- Carries one drive wheel's gearmotor on the end of a rocking cross shaft under a 23 kg mobile robot. One is needed at each end, and both wheel axles must be in line.
- Datum: the shaft's shoulder; outboard is positive. The shaft's end is 14 mm across and 20 mm long, with a round-ended 5 x 5 x 12 mm key that points at the gearbox axis.
- Gearbox: axis parallel to the shaft and 91.1 mm from it; mounting face at +10 mm, with its 62 mm body on the inboard side; 40 mm pilot, four M4 threads on a 52 mm circle.
- Wheel: its hub begins at +23 mm; nothing may reach beyond +22 mm.
- Loads: 55 N upward on the wheel, after the drive's own weight, acting 90 mm ahead of the shaft; 5 N m peak drive torque on a 60 mm wheel radius; shaft axis 46 mm above the floor.
- Indoors, some grit. 80 a year.

Wheel alignment decides this part, so both bores and the gearbox's seat are milled from one zero in 6061 plate.

The load about the shaft is 55 N x 0.09 m + (5/0.06) N x 0.046 m = 8.8 N m. The key takes it at about 90 MPa on its flat flank, well under the alloy's yield. A 1.5 mm slit and an M5 screw through an ear then draw the hub tight, which removes the key's play.

The hub is 20 mm long, to use the whole shaft end. Beyond 18 mm from the shaft's axis the inboard half is cut away, leaving a 10 mm plate with the gearbox beside the hub. The plate ends at +20 mm, clear of the wheel. The gearbox screws come from the wheel's side, so their heads sink into 4.5 mm counterbores.

The keyway points at the gearbox axis, so the same piece, turned over, fits the other end.

CAD program (CadQuery, mm):

```python
"""Motor bracket. About the rocker's shaft, whose shoulder it meets at z = 0; the gearbox lies beside the hub."""

import math
import cadquery as cq

SIDES = (-1, 1)
FAR = 600


def sin(degrees):
    return math.sin(math.radians(degrees))


def cos(degrees):
    return math.cos(math.radians(degrees))


def polar(radius, angle, about=(0, 0)):
    return about[0] + radius * cos(angle), about[1] + radius * sin(angle)


def four(x, y, about=(0, 0)):
    return [(about[0] + i * x, about[1] + j * y) for i in SIDES for j in SIDES]


CLEAR = {2.2: 2.7, 2.5: 2.7, 2.9: 3.4, 3: 3.2, 4: 4.5, 5: 5.5, 6: 6.6}
LEAD_IN = 0.5
WHEEL_D = 120
AXLE_Z = WHEEL_D / 2
GEARBOX_PILOT = 40
GEARBOX_PCD = 52
GEARBOX_SCREWS = four(GEARBOX_PCD / 2 * cos(45), GEARBOX_PCD / 2 * cos(45))
SHAFT_D = 14
KEY = 5
KEYWAY_HUB = 2.3
BRACKET_T = 10
BRACKET_R = 34
HEAD_BORE = (8, 4.5)
PIVOT_X = 90
PIVOT_Z = 46
AXLE_REACH = math.hypot(PIVOT_X, AXLE_Z - PIVOT_Z)
PIVOT_HUB_L = 20
PIVOT_HUB_X = 18
CRANK_HUB_R = 15
CRANK_EAR, CRANK_SLIT, CRANK_SCREW_X = (26, 22), 1.5, -17


def clamp_outline(reach, eye_radius):
    """A hub with an ear for its clamp screw, and an eye along x."""
    ear_l, ear_w = CRANK_EAR
    touch = math.degrees(math.acos((CRANK_HUB_R - eye_radius) / reach))
    root = 180 - math.degrees(math.asin(ear_w / 2 / CRANK_HUB_R))
    middle = (touch + root) / 2
    return (
        cq.Workplane("XY")
        .moveTo(-ear_l, -ear_w / 2)
        .lineTo(*polar(CRANK_HUB_R, -root))
        .threePointArc(polar(CRANK_HUB_R, -middle), polar(CRANK_HUB_R, -touch))
        .lineTo(*polar(eye_radius, -touch, (reach, 0)))
        .threePointArc((reach + eye_radius, 0), polar(eye_radius, touch, (reach, 0)))
        .lineTo(*polar(CRANK_HUB_R, touch))
        .threePointArc(polar(CRANK_HUB_R, middle), polar(CRANK_HUB_R, root))
        .lineTo(-ear_l, ear_w / 2)
        .close()
    )


ear_l, ear_w = CRANK_EAR
ear_root_x = -math.sqrt(CRANK_HUB_R**2 - (ear_w / 2) ** 2)
seat = PIVOT_HUB_L - BRACKET_T

# Hub, ear and plate, with the shaft bore and the pilot bore
part = (
    clamp_outline(AXLE_REACH, BRACKET_R)
    .moveTo(0, 0)
    .circle(SHAFT_D / 2)
    .moveTo(AXLE_REACH, 0)
    .circle(GEARBOX_PILOT / 2)
    .extrude(PIVOT_HUB_L)
)
part = part.edges("|Z").filter(lambda e: abs(e.Center().x + ear_l) < 1e-3).fillet(2)
part = part.edges("|Z").filter(lambda e: abs(e.Center().x - ear_root_x) < 1e-3).fillet(5.5)

# The gearbox's seat beside the hub
part = part.cut(
    cq.Workplane("XY", origin=(PIVOT_HUB_X, 0, 0)).box(FAR, FAR, seat, centered=(False, True, False))
)

# Lead-ins of both bores
part = part.edges(cq.selectors.NearestToPointSelector((0, 0, 0))).chamfer(LEAD_IN)
part = part.edges(cq.selectors.NearestToPointSelector((AXLE_REACH, 0, seat))).chamfer(LEAD_IN)

# Keyway to DIN 6885 toward +x
part = part.cut(
    cq.Workplane("XY").box(SHAFT_D / 2 + KEYWAY_HUB, KEY, PIVOT_HUB_L, centered=(False, True, False))
)

# Clamp screw and slit
clamp_screw = cq.Workplane("XZ", origin=(CRANK_SCREW_X, ear_w / 2, PIVOT_HUB_L / 2))
part = (
    part.cut(clamp_screw.circle(5 / 2).extrude(ear_w))
    .cut(clamp_screw.circle(CLEAR[5] / 2).extrude(ear_w / 2))
    .cut(cq.Workplane("XY", origin=(-ear_l / 2, 0, 0)).box(ear_l, CRANK_SLIT, FAR))
)

# Counterbored screw holes of the gearbox
result = (
    part.copyWorkplane(cq.Workplane("XY", origin=(AXLE_REACH, 0, PIVOT_HUB_L)))
    .pushPoints(GEARBOX_SCREWS)
    .cboreHole(CLEAR[4], *HEAD_BORE)
)
```
